Under the flat aluminium floor of a heated vacuum chamber hang two identical air coolers, side by side. Each must take away 185 W while its base stays within 30 K of the air around it. Design the finned body.

From the middle of its seat, the floor has M5 threads 12 deep at 52.5 to either side and 80 to front and rear. A 120 x 120 x 38 fan hangs centrally below and blows up into the body; its M4 screws sit on a 105 square and reach 10 mm past it. The beams on either side leave 130 mm of width per cooler, and the floor is 320 long. The air is ordinary indoor air through a dust filter. That makes 120 bodies a year.

185 W at 30 K asks for 6.2 W/K. I saw the body from a finned 6063 profile: it conducts well, and 120 pieces of 240 mm are only 29 m a year, so milling fins makes no sense.

The section is 116 wide and 50 high on a 10 mm base. Twelve 6 mm gaps at 8 mm pitch leave 2 mm fins, 40 mm tall. Over 240 mm they offer about 0.25 m². At some 30 W/m²K under the fan that is about 7 W/K, or 26 K for 185 W, to be confirmed by measurement. The air comes in at the middle and leaves at both open ends.

The outer ribs are 11 mm wide and centred on the 105 mm screw spacing. They take the 5.5 mm holes for the M5 screws right through, and the M4 threads for the fan, 12 mm deep. So no screw cuts into a fin.

The model, in CadQuery:

```python
"""Heat sink, drawn upside down: the middle of its seat is the origin, and the fins rise toward the fan."""

import cadquery as cq

PITCH = {3: 0.5, 4: 0.7, 5: 0.8, 6: 1, 8: 1.25, 10: 1.5}
CLEAR = {3: 3.4, 4: 4.5, 5: 5.5, 6: 6.6, 8: 9}
FAN_HOLES = 105
SINK_W, SINK_L, SINK_H, SINK_BASE = 116, 240, 50, 10  # two heat sinks under the floor, each with a fan, shed 7 W/K apiece
FIN_GAP, FIN_PITCH, FIN_GAPS, FIN_ROOT_R, FIN_TIP_R = 6, 8, 12, 2.5, 0.8
SINK_SCREWS = (FAN_HOLES, 160)


def tap(body, d, depth, plane, spacing):
    """Blind tapped holes, drilled three pitches deeper than the thread."""
    pitch = PITCH[d]
    for diameter, deep in ((d, depth), (round(d - pitch, 1), depth + 3 * pitch)):
        body = body.copyWorkplane(plane).rect(*spacing, forConstruction=True).vertices().hole(diameter, deep)
    return body


top = cq.Workplane("XY", origin=(0, 0, SINK_H))

gaps = (
    cq.Workplane("XY", origin=(0, 0, SINK_BASE))
    .rarray(FIN_PITCH, 1, FIN_GAPS, 1)
    .rect(FIN_GAP, SINK_L)
    .extrude(SINK_H - SINK_BASE)
)

sink = cq.Workplane("XY").box(SINK_W, SINK_L, SINK_H, centered=(True, True, False)).cut(gaps)
sink = sink.edges("|Y and (>Z or <Z)").fillet(FIN_TIP_R)
sink = sink.edges("|Y").filter(lambda e: abs(e.Center().z - SINK_BASE) < 0.01).fillet(FIN_ROOT_R)

sink = sink.copyWorkplane(top).rect(*SINK_SCREWS, forConstruction=True).vertices().hole(CLEAR[5])
sink = tap(sink, 4, 12, top, (FAN_HOLES, FAN_HOLES))

result = sink
```
